Four identical cams sit on an actuator's output shaft, and each works one microswitch at a chosen angle. That makes 12,000 a year.

The shaft is 11.96 mm and turns 90 degrees. The switches are 6.4 mm thick and stacked, and each cam must stay within its own layer. A switch has a 4.8 mm roller on a lever. Measured from the shaft's axis, the roller's near side rests at 11.6 mm, the switch trips at 13.6 mm, and the lever must not be pushed past 14.4 mm.

Each cam is set by hand to within a degree or so during final adjustment, then has to stay put for years. The load is only the lever's spring. Inside the case it is dry, at up to about 60 °C.

At 12,000 a year a small solid shape like this is die-cast in zinc, which takes a fine thread and needs little finishing.

The roller's three distances give the profile. The base circle has a radius of 11 mm and leaves the resting roller 0.6 mm free. The lobe stands at 14 mm: 0.4 mm past the trip point and 0.4 mm short of the lever's limit. It holds that height for 25 degrees. A straight ramp over 35 degrees leads up from each side, running off the base circle almost at a tangent, so the roller climbs without a knock from either direction.

The cam is 6 mm thick, which leaves 0.4 mm to the next layer. Its sides have 1 degree of draft.

The 12 mm bore lets it turn on the shaft for setting. An M3 set screw, opposite the lobe, then locks it; the wall there is 5 mm thick, enough for a 4 mm screw.

The model, in OpenSCAD:

```openscad
// Cam.

$fn = 96;

DRAFT = 1;
SPINDLE_D = 12;
SCREW_D = 3;
CAM_R = 11;
LOBE_R = 14;
LOBE_ARC = 25;
RAMP_ARC = 35;
CAM_T = 6;

LOBE_STEPS = 12;
CAM_STEPS = 96;
eps = 0.01;

// Angle between a ramp's normal and the radius to its low end
RAMP_LEAN = atan((LOBE_R * cos(RAMP_ARC) - CAM_R) / (LOBE_R * sin(RAMP_ARC)));

function polar(r, angle) = [r * cos(angle), r * sin(angle)];

function arc(r, from, to, steps) =
    [for (i = [0:steps]) polar(r, from + (to - from) * i / steps)];

// The cam's outline, with every side moved in by inset
function outline(inset) =
    let (
        ramp = CAM_R * cos(RAMP_LEAN) - inset,
        low = acos(ramp / (CAM_R - inset)),
        high = acos(ramp / (LOBE_R - inset)),
        fall = LOBE_ARC + RAMP_ARC + RAMP_LEAN,
        rise = -RAMP_ARC - RAMP_LEAN
    )
    concat(
        arc(LOBE_R - inset, rise + high, fall - high, LOBE_STEPS),
        arc(CAM_R - inset, fall - low, 360 + rise + low, CAM_STEPS)
    );

// A solid that narrows away from its base
module cam_blank() {
    base = outline(0);
    top = outline(CAM_T * tan(DRAFT));
    n = len(base);
    polyhedron(
        points = concat(
            [for (p = base) [p[0], p[1], 0]],
            [for (p = top) [p[0], p[1], CAM_T]]
        ),
        faces = concat(
            [[for (i = [0:n - 1]) i]],
            [[for (i = [0:n - 1]) 2 * n - 1 - i]],
            [for (i = [0:n - 1]) [i, n + i, n + (i + 1) % n]],
            [for (i = [0:n - 1]) [i, n + (i + 1) % n, (i + 1) % n]]
        )
    );
}

difference() {
    cam_blank();

    // Spindle bore
    translate([0, 0, -eps])
        cylinder(d = SPINDLE_D, h = CAM_T + 2 * eps);

    // Radial screw hole
    translate([-CAM_R - eps, 0, CAM_T / 2])
        rotate([0, 90, 0])
            cylinder(d = SCREW_D, h = CAM_R + eps);
}
```
